In the neck of a telepresence robot, a worm wheel tilts the head. This part closes the greased gear on one side, carries one end of the wheel's shaft and stops the head at the ends of its travel.

Datum: the tilt axis and the neck arm's outer face, z = 0, z outward; angles from forward toward down.
- Arm: 57 mm bore; M3 threads at 32 mm radius, at −30°, 60° and 140°.
- Shaft: 12 mm, in a 6801 bearing (21 × 5 mm) lying from z = −5 to 0, put in from the gear's side. The shaft runs on outward, through lid and cover, to carry the head.
- Wheel: its hub ends at z = −6. A 6 mm peg at 18 mm radius reaches z = 0. It stands at 90° with the head level and travels from 63° to 155°; stop it 1 to 2° beyond.
- Loads: 300 N on the bearing; 9 N m at the stops.
- A cover lies at z = 9.5.
- 100 a year.

The bearing must run true to the arm's bore, so spigot and seat are turned in one chucking, from aluminium 6061-T6.

A flange of 72 mm, 4 mm thick, lies on the arm under three screws. A spigot of 56.94 mm enters the bore by 5 mm and centres the lid with 0.03 mm of play a side. The bearing is pressed in from the gear's side, against a shoulder with an 18 mm hole for the shaft.

The stop costs no extra piece: a curved slot, milled into the inner face at 18 mm radius, takes the peg. It is 7 mm wide, so the 6 mm peg runs 0.5 mm past each nominal end, or 1.6°. Nine newton metres press there with 500 N on 6 × 5 mm: 17 MPa. The slot is 6 mm deep, 1 mm clear of the peg's end, and leaves 3 mm of lid to keep the grease in.

The part in FreeCAD (millimetres):

```python
"""Gear lid."""

import math
import FreeCAD as App
import Part
from FreeCAD import Vector

TILT_UP = 27
TILT_DOWN = 65
ARM_FACE = 19
WHEEL_ROOM = 57
LID_D = 72
LID_T = 4
LID_R = 32
LID_ANGLES = (30, -60, -140)
TILT_SPAN = 14
PEG_R = 18
PEG_ANGLE = 90
PEG_SLOT = (7, 6)
BEARINGS = {"6803": (17, 26, 5, 19.9), "6000": (10, 26, 8, 15.1), "6005": (25, 47, 12, 32), "6801": (12, 21, 5, 14.9)}  # bore, outside, width, inner ring
SHOULDER_BORE = {"6803": 24, "6000": 22, "6005": 42, "6801": 18}
CLEAR = {3: 3.4, 4: 4.5, 5: 5.5, 6: 6.6}
LEAD_IN = 0.5
TIGHT = 0.01


def step(d, z0, z1):
    """A round step along z."""
    return Part.makeCylinder(d / 2, abs(z1 - z0), Vector(0, 0, min(z0, z1)))


def bearing_seat(number):
    """Diameter and depth of the bore that a bearing is pressed into."""
    return BEARINGS[number][1] - TIGHT, BEARINGS[number][2]


def drilled(part, places, d, depth):
    return part.cut([Part.makeCylinder(d / 2, depth, p - Vector(0, 0, depth)) for p in places])


def lead_in(part, *rounds, size=LEAD_IN):
    """Chamfers the circular edges given as (diameter, z)."""
    circles = [e for e in part.Edges if isinstance(e.Curve, Part.Circle)]
    return part.makeChamfer(size, [e for e in circles if any(abs(2 * e.Curve.Radius - d) < 1e-3 and abs(e.Curve.Center.z - z) < 1e-3 for d, z in rounds)])


def polar(r, angle, z=0):
    a = math.radians(angle)
    return Vector(r * math.cos(a), r * math.sin(a), z)


def circle_of(d, angles, z=0):
    return [polar(d / 2, a, z) for a in angles]


def arc_slot(r, start, end, width, z, depth):
    """A round-ended slot along an arc about z, from z upwards."""
    r_in, r_out = r - width / 2, r + width / 2
    middle = (start + end) / 2
    start_tip = polar(r, start, z) + polar(width / 2, start - 90)
    end_tip = polar(r, end, z) + polar(width / 2, end + 90)
    arcs = [
        Part.Arc(polar(r_out, start, z), polar(r_out, middle, z), polar(r_out, end, z)),
        Part.Arc(polar(r_out, end, z), end_tip, polar(r_in, end, z)),
        Part.Arc(polar(r_in, end, z), polar(r_in, middle, z), polar(r_in, start, z)),
        Part.Arc(polar(r_in, start, z), start_tip, polar(r_out, start, z)),
    ]
    return Part.Face(Part.Wire([a.toShape() for a in arcs])).extrude(Vector(0, 0, depth))


LID_HOLES = circle_of(2 * LID_R, [-a for a in LID_ANGLES], LID_T)


def make_gear_lid():
    seat, wide = bearing_seat("6801")
    inner = TILT_SPAN - ARM_FACE
    lid = step(LID_D, 0, LID_T)
    lid = lid.fuse(step(WHEEL_ROOM - 0.06, inner, 0)).removeSplitter()
    lid = lid.cut(step(seat, inner, inner + wide))
    lid = lid.cut(step(SHOULDER_BORE["6801"], inner, LID_T))
    lid = lead_in(lid, (seat, inner), (WHEEL_ROOM - 0.06, inner), (LID_D, LID_T))
    lid = drilled(lid, LID_HOLES, CLEAR[3], LID_T)
    # the slot's ends are the hard stops
    lid = lid.cut(arc_slot(PEG_R, PEG_ANGLE - TILT_UP, PEG_ANGLE + TILT_DOWN, PEG_SLOT[0], inner, PEG_SLOT[1]))
    return lid.removeSplitter()


result = make_gear_lid()
Part.show(result)
```
